A high vacuum coating chamber has an unused port in each flank, which must be closed tight at 2 × 10⁻⁶ mbar and may later be opened for an accessory. Measured outward from the flank's flat face, the port is a 50 mm bore with three M4 threads, 10 deep, on a 69 mm circle at 60°, 180° and 300° from the top; the cabinet's front cover has a 4.76 mm cheek from 25.2 to 30, which slides past the closed port from the front and has an 84 mm hole round its axis. A round cover plate, 82 across and 4.76 thick, fills that hole without standing proud, and is held by three M3 screws on the same 69 mm circle at 0°, 120° and 240°. With two ports on each of 300 machines, 600 blanks are needed a year.

One solid disc does two jobs here: it seals the port and carries the cover plate. At 24.7 mm thick it stays 0.5 mm short of the cheek that slides past, and the plate on top ends 0.5 mm below the cheek's outer face.

It is turned from 6061 aluminium, 80 mm across, and left bare, since paint would give off gas in the vacuum. A groove 2.25 mm deep, from 53 to 61.1 mm across, squeezes a 3 mm O-ring by a quarter. The air adds 0.1 MPa × π × 28², about 250 N, which presses the blank on.

All screws lie outside the seal, so none can leak. The three M4 heads sit in 8 mm counterbores 6.7 deep, which keeps them under the face where the cover plate lies. Between them are three blind M3 threads, 9 mm deep, for the plate. Opening the port thus takes off the plate first, then the blank.

The part in OpenSCAD (millimetres):

```openscad
// Port blank.

$fn = 192;
eps = 0.01;

CLEAR_M4 = 4.5;  // clearance hole
PITCH_M3 = 0.5;  // coarse thread
RUN_OUT = 3;

PORT_COVER_D = 82;
PORT_SCREW_R = 34.5;
BLANK_T = 24.7;
BLANK_GRIP = 18;
BLANK_SEAL = [53, 3];  // bore and cord of the O-ring
CHAMFER = 0.5;

module ring_of(r, count, start = 0) {
    for (k = [0 : count - 1])
        rotate([0, 0, start + 360 * k / count])
            translate([r, 0, 0])
                children();
}

module bore(d, z0, z1) {
    translate([0, 0, z0])
        cylinder(d = d, h = z1 - z0);
}

// Blind threads, with their core holes drilled further.
module tap(d, pitch, z, depth) {
    bore(d, z - depth, z + eps);
    bore(d - pitch, z - depth - RUN_OUT * pitch, z + eps);
}

// A disc with chamfered rims.
module blank(d, h, size) {
    rotate_extrude()
        polygon([
            [0, 0],
            [d / 2 - size, 0],
            [d / 2, size],
            [d / 2, h - size],
            [d / 2 - size, h],
            [0, h]
        ]);
}

// A face groove for an O-ring of bore d, squeezed by a quarter.
module gland(d, cord) {
    rotate_extrude()
        translate([d / 2, -eps])
            square([1.35 * cord, 0.75 * cord + eps]);
}

d = PORT_COVER_D - 2;

difference() {
    blank(d, BLANK_T, CHAMFER);
    gland(BLANK_SEAL[0], BLANK_SEAL[1]);
    ring_of(PORT_SCREW_R, 3, 60) {
        bore(CLEAR_M4, -eps, BLANK_T + eps);
        bore(8, BLANK_GRIP, BLANK_T + eps);
    }
    ring_of(PORT_SCREW_R, 3)
        tap(3, PITCH_M3, BLANK_T, 9);
}
```
